This ring clips a camping stove onto its gas cartridge. Heights are from the top of the cartridge's bead.

1. Bead: 24.6 mm inside, 33 outside; a 26.6 groove starts at -2.5. The stove stands on the bead, and is pushed on by hand.
2. Stove body: four ribs 1.4 wide, undersides at 13.5, inside a 34 mm skirt. This ring must not turn on them.
3. A central tube holds it up by a step at 5, between radii 6.1 and 7.5. Above the step the body's column, radius 6.7, comes down to 6.5.
4. A locking ring turns 45° inside. Its three heels, radius 10.9, back the clip from -5.5 to -2.5. Its three stops, 30° wide, radius 11.7, rise to 2.3 and must be halted at both ends. Ribs above them, to radius 10.75, need something to click past.
5. A 0.6 mm spring leg anchors at radius 9.4.
6. The user must see that it is locked. Each stop has a mark at the middle of its outer face.
7. Load: 150 N pull, 3 Nm twist. 200,000 a year.

Parts of this ring must bend at every fitting while the rest stays stiff, so it is moulded in acetal, which is springy and slides well.

Three lugs, 45° wide, hang about 17 mm from the roof. Their ribs overlap the bead by 0.7 mm, with a 35° lead-in and a 45° back. I estimate that they strain about 0.8% in passing it. The heels then block them, so the pull cannot bend them in.

The lugs' edges also halt the stops. Each lug therefore thickens from 1 mm at the tip to 1.75 at the root and flares into the roof with a 4 mm radius. At 3 Nm I estimate 58 MPa there against a yield of 65, which needs a test.

The clicks get three pawls of their own, 1.5 mm thick, so they do not disturb the lugs. A skirt stands on the bead, notches in the flange take the ribs, and a pointed window shows a stop when locked.

CAD program (FreeCAD, mm):

```python
"""Coupling ring, the right way up. The top of the cartridge's bead is at Z = 10."""

import FreeCAD as App
import Part
from FreeCAD import Vector
from math import atan2, cos, degrees, hypot, pi, radians, sin, tan

body_z = 23
body_inner_r = 17
column_r = 6.7
rib_w, rib_z, rib_angles = 1.4, 23.5, range(0, 360, 90)  # they key the coupling ring and stand on it
skirt_r, skirt_z = 14.5, 10
skirt_in, roof_z, flange_t = skirt_r - 1.35, rib_z - 1.6, 1.5
nave_r = 8.3
nave_z = 15
lip_t = 1.4
lugs, lug_angle, first_lug, lock_angle = 3, 45, 90, 45
lug_in, lug_out, lug_rib_r, lug_z, rib_back_z = 10.95, 11.95, 13, 5, 6.8
lug_flare = 4  # the lugs' edges end the lock's turn, so each lug thickens toward its root and flares into the roof
stop_z = 12.3
pawl_r, pawl_t, pawl_w, nose_w, nose_z, pawl_angle = 10.2, 1.5, 7.5, 2.2, stop_z + 0.5, 67.5
window_w = 6.4
window_h = 5
step_r = 6.1
coil_r, coil_wire, coil_turns, coil_pitch = 9.3, 0.6, 2.95, 0.8
coil_bend, coil_angle = 1.5, 45


def polar(r, angle):
    return Vector(r * cos(radians(angle)), r * sin(radians(angle)), 0)


def turned(part, angle):
    return part.rotated(Vector(0, 0, 0), Vector(0, 0, 1), angle)


def outline(points):
    return Part.makePolygon(points + points[:1])


def revolved(profile, angle=360):
    """A solid of revolution about Z, from a profile of (radius, height) points"""
    face = Part.Face(outline([Vector(r, 0, z) for r, z in profile]))
    return face.revolve(Vector(0, 0, 0), Vector(0, 0, 1), angle)


def tapered(points, height, taper):
    """A prism on a convex counterclockwise outline, whose sides all lean inward by the taper in degrees"""
    inset = abs(height) * tan(radians(taper))
    ends = []
    for before, point, after in zip(points[-1:] + points[:-1], points, points[1:] + points[:1]):
        u = (point - before).normalize()
        v = (after - point).normalize()
        ends.append(point + (v - u) * (inset / u.cross(v).z) + Vector(0, 0, height))
    faces = [Part.Face(outline(points)), Part.Face(outline(ends))]
    for a, b, c, d in zip(points, points[1:] + points[:1], ends[1:] + ends[:1], ends):
        faces.append(Part.Face(outline([a, b, c, d])))
    return Part.Solid(Part.Shell(faces))


lug_places = [first_lug + k * 360 / lugs for k in range(lugs)]

stop_from, stop_to = lug_angle / 2, 360 / lugs - lug_angle / 2 - lock_angle
stop_middle = (stop_from + stop_to) / 2


def coil_leg():
    """The place of the upper leg of a left-hand coil, which has its other leg down in a stop of the locking ring.
    The upper leg is through the roof before the stops meet the lugs, so a twist of the rings winds the spring as
    they go together"""
    reach = coil_bend * (1 - sin(atan2(coil_pitch, 2 * pi * coil_r)))
    bend_angle = degrees(atan2(reach, coil_r))
    return polar(hypot(coil_r, reach), first_lug + coil_angle - 360 * coil_turns - 2 * bend_angle)


def lug_side(side):
    """The space beside a lug, on its left (1) or right (-1), up to the roof"""
    lean = 1
    middle_y = (roof_z - lug_z) * tan(radians(lean)) + lug_flare / tan(radians((90 + lean) / 2))
    middle_z = roof_z - lug_flare

    def on_flare(angle):
        return Vector(0, side * (middle_y - lug_flare * cos(radians(angle))),
                      middle_z + lug_flare * sin(radians(angle)))

    flare = Part.Arc(on_flare(lean), on_flare((90 + lean) / 2), on_flare(90)).toShape()
    rest = Part.makePolygon([
        on_flare(90), Vector(0, side * 14, roof_z), Vector(0, side * 14, lug_z - 2),
        Vector(0, -side * 2 * tan(radians(lean)), lug_z - 2), on_flare(lean),
    ])
    space = Part.Face(Part.Wire([flare] + rest.Edges)).extrude(Vector(25, 0, 0))
    return turned(space, side * lug_angle / 2)


top = body_z + flange_t

# Three long flexible lugs, each with a rib that has a 35 degree lead-in and a 45 degree back
root_angle = 360 / lugs - 10  # wide enough for the flares
root_in = lug_in - 0.2 - 0.7 * (rib_z - stop_z) / (roof_z - stop_z)
lug_ring = revolved([
    (lug_in, lug_z), (lug_out, lug_z), (lug_rib_r, lug_z + 1.5), (lug_rib_r, rib_back_z),
    (lug_out, rib_back_z + lug_rib_r - lug_out), (lug_out - 0.17, rib_z), (root_in, rib_z), (lug_in - 0.2, stop_z),
])
sector = Part.Face(outline([
    polar(7, -root_angle / 2), polar(24, -root_angle / 2), polar(24, root_angle / 2), polar(7, root_angle / 2),
])).extrude(Vector(0, 0, rib_z - lug_z + 2)).translated(Vector(0, 0, lug_z - 1))
for side in (1, -1):
    sector = sector.cut(lug_side(side))
lug = turned(lug_ring, 180).common(sector)  # the seam is kept away from the lug

# Between them three stiff pawls, each a leaf with a nose, which hold the lock without moving the lugs
leaf_z = nave_z + 0.2
leaf_flare = (roof_z - leaf_z) * tan(radians(0.7))
leaf_ends = []
for z, flare in ((leaf_z, 0), (roof_z, leaf_flare)):
    x1, x2, y = pawl_r - flare, pawl_r + pawl_t + flare, pawl_w / 2 + flare
    leaf_ends.append(outline([Vector(x1, -y, z), Vector(x2, -y, z), Vector(x2, y, z), Vector(x1, y, z)]))
leaf = Part.makeLoft(leaf_ends, True, True)
nose = tapered(
    [Vector(x, y, 0) for x, y in (
        (0, 0.7 - nose_w / 2), (0.7, -nose_w / 2), (pawl_t, -nose_w / 2),
        (pawl_t, nose_w / 2), (0.7, nose_w / 2), (0, nose_w / 2 - 0.7))],
    nose_z - leaf_z, 0.5,
).translated(Vector(pawl_r, 0, leaf_z))
pawl = leaf.fuse(nose)

# Nave with its lip, roof, skirt and top flange
ring = revolved([
    (step_r + 0.1, nave_z), (nave_r, nave_z), (nave_r + 0.15, roof_z), (skirt_in - 0.15, roof_z),
    (skirt_in, skirt_z), (skirt_r, skirt_z), (skirt_r + 0.4, body_z), (body_inner_r - 0.2, body_z),
    (body_inner_r - 0.25, top), (skirt_in + 0.55, top), (skirt_in + 0.5, rib_z), (column_r + 0.35, rib_z),
    (column_r + 0.2, nave_z + lip_t), (step_r + 0.1, nave_z + lip_t),
])
roof_edges = [e for e in ring.Edges if e.BoundBox.ZMin > roof_z - 0.1 and e.BoundBox.ZMax < roof_z + 0.1]
ring = turned(ring.makeFillet(0.5, roof_edges), first_lug)  # the seam goes into a lug's slot

# The slots reach into the lugs' roots, which then close them up to the lugs' backs
lug_slot = revolved([(lug_in, rib_z), (lug_in, rib_back_z), (skirt_in + 0.05, rib_back_z), (skirt_in + 0.25, rib_z)],
                    lug_angle + 4)
for place in lug_places:
    ring = ring.cut(turned(lug_slot, place - lug_angle / 2 - 2))
ring = ring.multiFuse([turned(lug, place) for place in lug_places]
                      + [turned(pawl, place + pawl_angle) for place in lug_places])

# Notches for the body's ribs, and a hole for the return spring
notch_w = rib_w + 0.25
notch = Part.makeBox(6, notch_w, flange_t, Vector(skirt_r - 3, -notch_w / 2, rib_z))
for a in rib_angles:
    ring = ring.cut(turned(notch, a))
ring = ring.cut(Part.makeCylinder(coil_wire / 2 + 0.3, top - roof_z, coil_leg() + Vector(0, 0, roof_z - 0.4)))

# A window in the skirt: when locked, a stop stands in it, with its mark under the point
window = Part.Face(outline([
    Vector(lug_out + 0.5, y, skirt_z + z) for y, z in (
        (-window_w / 2, 0), (window_w / 2, 0), (window_w / 2 - 0.2, window_h - 2), (0, window_h),
        (0.2 - window_w / 2, window_h - 2))
])).extrude(Vector(3, 0, 0))
ring = ring.cut(turned(window, lug_places[-1] + stop_middle + lock_angle))

result = ring.removeSplitter()
Part.show(result)
```
